The inner segment of a robot finger swings on a 3 mm root pin and carries the fingertip on a second 3 mm pin, parallel to it and 48 mm further out. At the root it straddles a bracket 12.6 mm wide, whose moving levers sweep a radius of 8.3 mm on the segment's side; at the far end it takes the fingertip's 12.6 mm tongue, which must stop when straight and after curling 50 degrees, with a spring leg beside it. A link 2 mm thick runs between the pins and pushes them apart with up to 350 N, a rubber pad of 26 × 20 mm is glued to the gripping side with a 17 × 7.5 mm cover beyond it, the hand meets food and spilled drinks, and 300 segments are needed a year.

A fork at each end, a channel between them and several odd pockets would take many milling set-ups. Sintered PA12 gives them all in one step, and it doesn't mind drinks.

The segment is 22 mm wide with 13 mm forks, so each cheek is 4.5 mm thick. At full load each cheek takes 175 N from the outer pin: 175 / (3 × 4.5) = 13 MPa, which PA12 carries. That pin is pressed into holes reamed to 2.95 mm. The root turns often, so its holes are reamed to 4.45 mm for pressed bushes. Reaming both pivots in line removes the roughness of printing. Holes printed at their reamed sizes would leave the reamer nothing sure to cut, so they are drawn and printed 0.4 mm smaller, at 2.55 and 4.05 mm.

A hollow of 8.6 mm radius clears the levers, and a 2.6 mm channel guides the link. The far end has a flat shoulder that stops the straight fingertip and a slanted face that stops it at 50 degrees. The pad's seat is tilted by 6 degrees, and a shallow recess beyond it takes a cover over the fork.

The part in CadQuery (millimetres):

```python
"""Finger segment. The black inner segment; Z runs from the root pin to the middle pin."""

import math
import cadquery as cq

BOND_LINE = 0.1
FINGER_W = 22
FINGER_CURL = 50
SEGMENT_LENGTH, KNUCKLE_R, LUG_R, SEGMENT_BACK, SHOULDER_Z, SEGMENT_BEVEL = 48, 10, 4.5, 15.5, 4.7, 2
PAD_START = (-3, 9.5)
PAD_TILT = 6
PAD = (26, 20, 6)
KNUCKLE_COVER, KNUCKLE_COVER_Z = (1.2, 17, 7.5), 37  # it closes the segment's fork between the pad and the joint
ROOT_PIN = 3
FORK_W = 13
FORK_Z = 38.5
FORK_ROOM = 7.2
HEEL_STOP_X = 10
ROOM_R = 8.6
CHANNEL_W = 2.6
NOSE = (4, 9)
SPRING_WIRE = 0.6
SPRING_R = 2.2
SPRING_LEGS = (4.2, 11)
SPRING_TILT = 12


def along(point, angle, length):
    """The point that lies length further on, angle degrees from Z toward X."""
    return point[0] + length * math.sin(math.radians(angle)), point[1] + length * math.cos(math.radians(angle))


BUSH_D = 4.5
PLASTIC_PRESS = 0.05
REAM_STOCK = 0.4  # the holes are printed this much smaller than they are reamed
SEGMENT_HOLES = [(0, BUSH_D - PLASTIC_PRESS - REAM_STOCK), (SEGMENT_LENGTH, ROOT_PIN - PLASTIC_PRESS - REAM_STOCK)]

end, seat_end = SEGMENT_LENGTH + SHOULDER_Z, along(PAD_START, PAD_TILT, PAD[0] + 1.2)
taper = math.degrees(math.atan2(SEGMENT_BACK - KNUCKLE_R, end))
knuckle_end = along((0, 0), 90 + taper, KNUCKLE_R)
segment = (
    cq.Workplane("XZ")
    .moveTo(-KNUCKLE_R, 0)
    .threePointArc((0, -KNUCKLE_R), knuckle_end)
    .lineTo(*along(knuckle_end, taper, end + 10))
    .lineTo(-KNUCKLE_R, end + 10)
    .close()
    .extrude(FINGER_W / 2, both=True)
    .faces("|Y")
    .edges()
    .chamfer(SEGMENT_BEVEL)
)

# seat for the pad, lug and shoulder
outline = (
    cq.Workplane("XZ")
    .moveTo(*PAD_START)
    .threePointArc((-KNUCKLE_R + 0.05, 0), (-7, -7))
    .lineTo(-7, -20)
    .lineTo(20, -20)
    .lineTo(20, end)
    .lineTo(HEEL_STOP_X, end)
    .lineTo(0, SEGMENT_LENGTH + LUG_R)
    .threePointArc(along((0, SEGMENT_LENGTH), -45, LUG_R), (-LUG_R, SEGMENT_LENGTH))
    .lineTo(-LUG_R, seat_end[1] + 2.5)
    .lineTo(*along(seat_end, PAD_TILT - 90, 4.5))
    .lineTo(*seat_end)
    .close()
    .extrude(FINGER_W, both=True)
)
segment = segment.intersect(outline)

# room for the bracket's lugs, and the fork for the fingertip with the stop for its nose
room = (
    cq.Workplane("XZ")
    .circle(ROOM_R)
    .extrude(FORK_W / 2, both=True)
    .union(
        cq.Workplane("XZ")
        .polyline([(0, 0), along((0, 0), 126, 15), (0, -20), (-15, -15), (-15, ROOM_R), (0, ROOM_R)])
        .close()
        .extrude(FORK_W / 2, both=True)
    )
)
fork = (
    cq.Workplane("XZ")
    .moveTo(FORK_ROOM - 10, FORK_Z + 10)
    .rect(20, 20)
    .extrude(FORK_W / 2, both=True)
)
nose = (
    cq.Workplane("XZ")
    .transformed(offset=(0, SEGMENT_LENGTH, 0), rotate=(0, 0, FINGER_CURL))
    .moveTo(NOSE[0] / 2 - (NOSE[0] + 1) / 2, -(NOSE[1] + 0.5) / 2)
    .rect(NOSE[0] + 1, NOSE[1] + 0.5)
    .extrude(FORK_W / 2, both=True)
)
segment = segment.cut(room).cut(fork.union(nose))

channel = (
    cq.Workplane("XY")
    .box(20, CHANNEL_W, SEGMENT_LENGTH, centered=(False, True, False))
    .translate((ROOM_R - 20, 0, 0))
)
spring_room = (
    cq.Workplane("XY")
    .box(10, 1.3, SPRING_LEGS[1] + 1, centered=False)
    .translate((SPRING_R + SPRING_WIRE / 2 - 10, -1.3, -SPRING_LEGS[1] - 1))
    .rotate((0, 0, 0), (0, 1, 0), SPRING_TILT)
    .translate((0, FORK_W / 2, SEGMENT_LENGTH))
)
# seat for the cover, open to the pad's
cover_seat = (
    cq.Workplane("XY")
    .box(LUG_R, KNUCKLE_COVER[1] + 2 * BOND_LINE, KNUCKLE_COVER[2] + 2, centered=(False, True, False))
    .translate((KNUCKLE_COVER[0] - 2 * LUG_R, 0, KNUCKLE_COVER_Z + BOND_LINE - 2))
)
segment = segment.cut(channel).cut(spring_room).cut(cover_seat)

for z, d in SEGMENT_HOLES:
    segment = segment.cut(cq.Workplane("XZ").moveTo(0, z).circle(d / 2).extrude(FINGER_W / 2, both=True))

result = segment
```
